Between torso and head, a waiter robot wears a stand-up coat collar that is higher behind and has room inside for a scarf. Measure from the neck's axis and the top of the torso, whose open upper edge is about 195 mm across. A steel plate flush with that edge has three M4 threads on a radius of 46 mm, one of them straight behind. The neck is a 25 mm tube with a flange of 56 mm already welded to its top, and the collar is put on over it. A 75 mm pipe that covers the neck will stand on the collar. Four M8 bolts with 13 mm heads lie far below, 30 mm to each side and 34 mm to front and back, and are put in and tightened after the collar is on. The collar bears no load, and 300 are made a year.

The collar is a cup with a flat floor, so one vacuum-formed ABS piece makes both the visible wall and its mounting. The wall flares outward as it rises and leaves the tool freely.

The floor, about 196 x 190 mm with a rounded edge, covers the torso's open edge. From it the wall, 3 mm thick, rises 44 mm in front and 98 mm behind, to a rim that slants by 13 degrees. A straight trim cut makes that slant.

The holes follow from the assembly. The middle one is 60 mm, which passes the 56 mm flange, and the neck's pipe covers it. The model drills it square to the rim, so it leans by 13 degrees in the floor and measures 61.6 mm from front to back. The flange still passes and the pipe still covers it, but a round 60 mm hole square to the floor does the same and is simpler to cut. Three 4.5 mm holes take the M4 screws. Four 14 mm holes let the M8 bolts and a long driver through. They lie 0.8 mm outside the 75 mm pipe, so the bolts can still be reached later, and the scarf hides them.

The model, in build123d:

```python
"""Collar."""

import functools
import math
from build123d import *

WALL = 3
BOND = 0.2
NECK_Z = 1320
COLLAR_ROOT, COLLAR_FLARE, COLLAR_Y, COLLAR_RIM_Z, COLLAR_SLANT = (98, 95), (0.19, 0.3), 3, 1389, 13  # across and front to back
CLEAR = {3: 3.4, 4: 4.5, 5: 5.5, 6: 6.6}  # clearance holes, ISO 273 medium
WAIST_BOLTS = (60, 68)
DRIVER_HOLE = 14
COLLAR_SCREW_R = 46
COLLAR_HOLE = 60
SIDES = (1, -1)  # the robot's left, then its right


def between(x=(-700, 700), y=(-700, 700), z=(-700, 1700)):
    """The room between trim planes."""
    return Solid.make_box(x[1] - x[0], y[1] - y[0], z[1] - z[0], Plane((x[0], y[0], z[0])))


def piercing(diameter, places, length=16):
    """Drills through a wall, along the z axis of each place; the middle hole's is square to the rim, the others' to the floor."""
    return [Solid.make_cylinder(diameter / 2, length, Plane((0, 0, -length / 2))).moved(place) for place in places]


COLLAR_RIM = Plane(Pos(0, COLLAR_Y, COLLAR_RIM_Z) * Rot(COLLAR_SLANT, 0, 0))
COLLAR_FLOOR = COLLAR_RIM.location.inverse() * Pos(0, 0, NECK_Z + BOND)  # in the collar's own coordinates


@functools.cache
def collar_body(depth=0.0):
    """A funnel with a level floor, in the coordinates of its slanting rim."""
    with BuildPart() as body:
        for rise in (depth, 140):
            with BuildSketch(Plane(COLLAR_FLOOR * Pos(0, COLLAR_Y, rise))):
                Ellipse(*(root + flare * rise - depth * math.hypot(1, flare) for root, flare in zip(COLLAR_ROOT, COLLAR_FLARE)))
        loft(ruled=True)
        fillet(body.faces().sort_by(Axis.Z)[0].edges(), 6 - depth)
    return body.part


def grid(pitch_x, pitch_y):
    return [(x * pitch_x / 2, y * pitch_y / 2) for x in SIDES for y in SIDES]


def circle(radius, count, start=0):
    return [(radius * math.cos(a), radius * math.sin(a)) for a in (math.radians(start + 360 * k / count) for k in range(count))]


COLLAR_SCREWS = circle(COLLAR_SCREW_R, 3, 90)

with BuildPart() as collar:
    add(collar_body() & between(z=(-200, 0)))
    add(collar_body(WALL), mode=Mode.SUBTRACT)
    add(piercing(COLLAR_HOLE, [Pos(COLLAR_FLOOR.position)], 30) + piercing(CLEAR[4], [COLLAR_FLOOR * Pos(x, y) for x, y in COLLAR_SCREWS]), mode=Mode.SUBTRACT)
    add(piercing(DRIVER_HOLE, [COLLAR_FLOOR * Pos(x, y) for x, y in grid(*WAIST_BOLTS)]), mode=Mode.SUBTRACT)  # a long driver reaches the four M8 bolts far below

result = collar.part
```
